Once per turn of an indexing wheel a fixed sensor has to see that pocket one is in place. Design the target that it sees.

Datum is the wheel's top face. The wheel is 12 mm thick and has an M8 thread right through it at 126 mm from its axis. Straight above that point, when pocket one is home, stands an inductive M12 sensor that switches at 4 mm. Its face is 14 mm above the wheel. A crank beside the wheel sweeps heights 2 to 12 and comes within 137 mm of the wheel's axis. Nothing may stick out under the wheel.

The target carries no load, but sees grease, some coolant and a start and stop every second. 500 a year.

An inductive sensor wants steel about as wide as itself, at roughly half its range. A hexagon stud gives both, and the spanner flats come with the bar. I use 13 mm free-cutting hexagon, turn the M8 thread on one end and zinc plate it.

The hexagon is 12 mm high, which leaves a 2 mm gap to the sensor. Its flat end covers the 12 mm sensor face. The corners reach 7.5 mm from the middle, so they pass 133.5 mm from the wheel's axis, 3.5 mm clear of the crank however the flats end up. The angle at which the thread tightens doesn't matter.

The stud is 10 mm long and stays inside the 12 mm wheel. A 2 mm relief under the hexagon lets it seat flat.

The model, in FreeCAD:

```python
"""Pocket flag. A hexagon stud on the Geneva wheel that passes under the pocket-one sensor.."""

import FreeCAD as App
import Part
from FreeCAD import Vector
from math import cos, radians, sin


def polar(radius, angle):
    return (radius * cos(radians(angle)), radius * sin(radians(angle)))


def circle_of(radius, count):
    return [polar(radius, k * 360 / count) for k in range(count)]


GENEVA_Z, GENEVA_WHEEL = 86, 12
CRANK_Z = 100
CRANK = 10


def hexagon(across, low, high):
    points = [Vector(x, y, low) for x, y in circle_of(across / 2 / cos(radians(30)), 6)]
    return Part.Face(Part.makePolygon(points + points[:1])).extrude(Vector(0, 0, high - low))


GENEVA_TOP = GENEVA_Z + GENEVA_WHEEL
FLAG_HEXAGON, FLAG_HEIGHT, FLAG_STUD, FLAG_RELIEF = 13, CRANK_Z + CRANK - GENEVA_TOP, 10, (2, 1)

wide, deep = FLAG_RELIEF
flag = hexagon(FLAG_HEXAGON, 0, FLAG_HEIGHT)
neck = Part.makeCylinder(4 - deep, wide, Vector(0, 0, -wide))
stud = Part.makeCylinder(4, FLAG_STUD - deep - wide, Vector(0, 0, deep - FLAG_STUD))
tip = Part.makeCone(4 - deep, 4, deep, Vector(0, 0, -FLAG_STUD))

result = flag.multiFuse([neck, stud, tip]).removeSplitter()
Part.show(result)
```
